Close the left side of a water bath's control head, so that fingers and wet cloths (detergent, 70% ethanol) can't reach its 230 V parts; 2,000 a year. From the middle of the head's underside, the base's side wall stands 55.5 mm left and 50 mm high, with an M3 screw point 44 mm forward and 42 mm up; the earthed back plate's outer face is 64 mm back, with M3 nuts 48.5 mm left at heights of 56 and 186 mm, and a heat sink on it reaches 40 mm left. The hood's skirt, inside 57 mm left at its edge and narrowing 8° toward the hood's skin, ends on a 1,189 mm arc from 61 mm forward at height 30 to 42 mm forward at height 190, then runs back to height 199 at the back plate; this side takes half of a 100 N fore-and-aft push at height 211.

One bend makes this cover: a side wall and a rear flange in 1 mm galvanised steel, laser-cut and folded, which needs no dies at 2,000 a year. Powder coating takes the wiping. The screw seats stay bare, so the screws can earth the cover through the back plate.

The wall has no opening except its screw hole. It laps the base by 13 to 20 mm and tucks 2 mm under the hood's skirt, which hides the cut edge. There the gap is still about 0.2 mm before coating; a 4 mm tuck would touch the narrowing skirt.

The flange is 14 mm wide and ends 2.5 mm short of the heat sink. Its holes are 4.3 mm from the start of the bend, so folding doesn't distort them.

The 50 N push turns the cover about its side screw: 50 x 169 / 108 = 78 N vertically. With the push itself that screw carries 93 N, or 93 / (3 x 1) = 31 MPa in bearing, which is low for steel.

The lower edge is stepped, and the flange stops at a height of 197 mm.

The model, in CadQuery:

```python
"""Left cover."""

import math

import cadquery as cq

SHEET = 1.0
CLEAR = {3: 3.4, 4: 4.5}
BASE_X = 55.5
BASE_REAR = 63
REAR_TOP = 203
COVER_Z, COVER_STEP, COVER_FLANGE = 30, (3, 37), 14
SIDE_SCREW = (-44, 42)
COVER_SCREW_X, COVER_SCREW_ZS = 48.5, (56, 186)
HOOD_W = 120
HOOD_SKIRT = 11
FACE_R, FACE_TILT, BROW_TILT, BROW_R, CAP_RISE = 1200, 6, 10.9, 14, 2
FACE = (-67, 94)


def out(start, tilt, distance):
    """The point (y, z) that far from the start, towards the front and tilted up."""
    a = math.radians(tilt)
    return (start[0] - distance * math.cos(a), start[1] + distance * math.sin(a))


def under_hood(depth, half_width):
    """All that lies behind and below the hood's side outline, that far under its skin:
    up the fascia, round the brow and back along the cap."""
    centre = out(FACE, FACE_TILT, -FACE_R)
    brow = out(centre, BROW_TILT, FACE_R - BROW_R)
    start, middle, end = [out(centre, tilt, FACE_R - depth) for tilt in (2.5, FACE_TILT, BROW_TILT)]
    brow_middle, brow_end = [out(brow, tilt, BROW_R - depth) for tilt in (45, 90 - CAP_RISE)]
    rise = math.radians(CAP_RISE)
    cap_end = (brow_end[0] + 135 * math.cos(rise), brow_end[1] + 135 * math.sin(rise))
    return (
        cq.Workplane("YZ")
        .moveTo(*start)
        .threePointArc(middle, end)
        .threePointArc(brow_middle, brow_end)
        .lineTo(*cap_end)
        .lineTo(cap_end[0], start[1])
        .close()
        .extrude(half_width, both=True)
    )


def make_right_cover():
    x, y = BASE_X + SHEET, BASE_REAR + 2 * SHEET
    bend = 2 * SHEET
    cover = (
        cq.Workplane("XY", origin=(0, 0, COVER_Z))
        .moveTo(x, -80)
        .lineTo(x, y - bend)
        .tangentArcPoint((x - bend, y), relative=False)
        .lineTo(x - COVER_FLANGE, y)
        .lineTo(x - COVER_FLANGE, y - SHEET)
        .lineTo(x - bend, y - SHEET)
        .tangentArcPoint((x - SHEET, y - bend), relative=False)
        .lineTo(x - SHEET, -80)
        .close()
        .extrude(REAR_TOP - COVER_Z)
    )
    cover = cover.intersect(under_hood(HOOD_SKIRT - 2, HOOD_W))  # tucks under the hood's skirt

    step = (
        cq.Workplane("YZ")
        .polyline([(-80, COVER_Z), (COVER_STEP[0] + 3, COVER_Z), COVER_STEP])
        .close()
        .extrude(HOOD_W)
    )
    notch = (
        cq.Workplane("YZ")
        .moveTo(y - 2 * SHEET, REAR_TOP - 6)
        .rect(10, 10, centered=False)
        .extrude(HOOD_W)
    )
    side_hole = (
        cq.Workplane("YZ", origin=(x, 0, 0))
        .pushPoints([SIDE_SCREW])
        .circle(CLEAR[3] / 2)
        .extrude(-SHEET)
    )
    rear_holes = (
        cq.Workplane("XZ", origin=(0, y, 0))
        .pushPoints([(COVER_SCREW_X, z) for z in COVER_SCREW_ZS])
        .circle(CLEAR[3] / 2)
        .extrude(SHEET)
    )
    return cover.cut(step).cut(notch).cut(side_hole).cut(rear_holes)


result = make_right_cover().mirror("YZ")
```
